The wheel carriers of a delivery robot slide up and down on 12 mm steel posts. Something soft has to end that travel at the top and at the bottom of every post.

- At rest, the upper gap between a fixed sleeve's end and the moving ball bush is 17 mm. That end is a ring, 13.1 mm inside and 17.5 mm outside. The wheel needs 12 mm of upward travel.
- The lower gap, between a steel floor and the bush's flange, is 18.3 mm. The wheel needs 13 mm of downward travel.
- At the top the stop sits inside a coil spring of 23 mm bore and must not touch it.
- Up to 77 N at the top and about 50 N at the bottom.
- It must stay where it is put on the post.
- One piece for both places; 16,000 a year.

The gaps leave 17 − 12 = 5 mm at the top and 18.3 − 13 = 5.3 mm at the bottom, so one washer 5 mm thick serves both.

Flat rubber sheet of that thickness can be die cut, with no mould. Natural rubber is soft enough to cushion, and springs back. But a ball bush runs in grease or oil and leaves a film on the post, and mineral oil swells natural rubber. Growth of 3.4%, or about 11% by volume, opens the bore to 12 mm, and the washer no longer stays put. So the washer is cut from nitrile rubber sheet, also 5 mm thick, which cushions as well and withstands the oil.

The 11.6 mm bore is 0.4 mm smaller than the post, so the washer grips without glue or a groove. Outside it is 20.5 mm, and about 20.8 mm once it is stretched over the post, which leaves about 1.1 mm all round to the spring for the rubber to bulge into. The sleeve's end bears on about 107 mm² of it, so 77 N presses it there with 0.7 MPa.

The part in CadQuery (millimetres):

```python
"""Stop washer."""

import cadquery as cq

STOP_WASHER = (20.5, 11.6, 5)  # outside, bore, thickness; nitrile rubber, for the ball bush leaves oil on the post


def sleeve(outer, inner, length):
    return cq.Workplane("XY").circle(outer / 2).circle(inner / 2).extrude(length)


result = sleeve(*STOP_WASHER)
```
